Eight pegs press hollows into seed trays, driven by an upright air cylinder. We need the piece that mounts this cylinder on a bridge across the machine.

- Bridge: 40 mm high, its edges rounded to 3 mm, with a flat side face and a slot for M8 nuts along its middle. Take the slot line at the machine's centre as datum.
- Cylinder: 73 mm wide, 30 mm deep, 112 mm long. Two M4 screws pass through it on its centre line, 30 mm above and 30 mm below the slot line, and reach 9.5 mm beyond its back.
- The cylinder's axis must stand 30 mm from the bridge's face, to put the pegs over a row of cells.
- Thrust: 490 N along the axis, every 3 seconds.
- The fitters must be able to shift it sideways and reach its fixings with the cylinder in place.
- Ten a year.

Half the cylinder's depth is 15 mm, so a 15 mm plate puts its axis exactly 30 mm out. I saw it from 6061 flat bar, 120 mm wide and 80 mm high, then drill, tap and anodise it. No step or spacer is needed.

The two M4 threads go right through, so the screws' 9.5 mm all engages. The plate's height leaves 10 mm beyond each of them.

Two 9 mm holes at ±48 mm take M8 screws into the bridge's slot. Their 13 mm heads start 41.5 mm from the middle and the cylinder ends at 36.5 mm, so a key reaches them with the cylinder on, though an air fitting beside it may have to come off first.

The thrust acts 30 mm from the bridge: 490 x 0.03 = 14.7 N m. The plate tips where the bridge's flat face ends, 17 mm from the screws, which adds 865 N over the two M8 screws. In the plate, across the 102 mm of width that the two holes leave, the stress is only 4 MPa.

CAD program (OpenSCAD, mm):

```openscad
// Dibbler plate.

$fn = 96;

CLEARANCE_8 = 9;
DIBBLER_BRIDGE_Z = 967;
DIBBLER_CYL_MOUNTS = [-25, -85];
DIBBLER_PLATE = [15, 120, 80];
DIBBLER_PLATE_SCREWS_Y = [-48, 48];
DIBBLER_NOSE_Z = 912;

thick = DIBBLER_PLATE[0];
eps = 0.01;

// A hole through the plate, along x
module hole(y, z, d) {
    translate([eps, y, z])
        rotate([0, -90, 0])
            cylinder(d = d, h = thick + 2 * eps);
}

difference() {
    translate([-thick / 2, 0, 0])
        cube(DIBBLER_PLATE, center = true);
    for (y = DIBBLER_PLATE_SCREWS_Y)
        hole(y, 0, CLEARANCE_8);
    for (x = DIBBLER_CYL_MOUNTS)
        hole(0, DIBBLER_NOSE_Z - x - DIBBLER_BRIDGE_Z, 4);
}
```
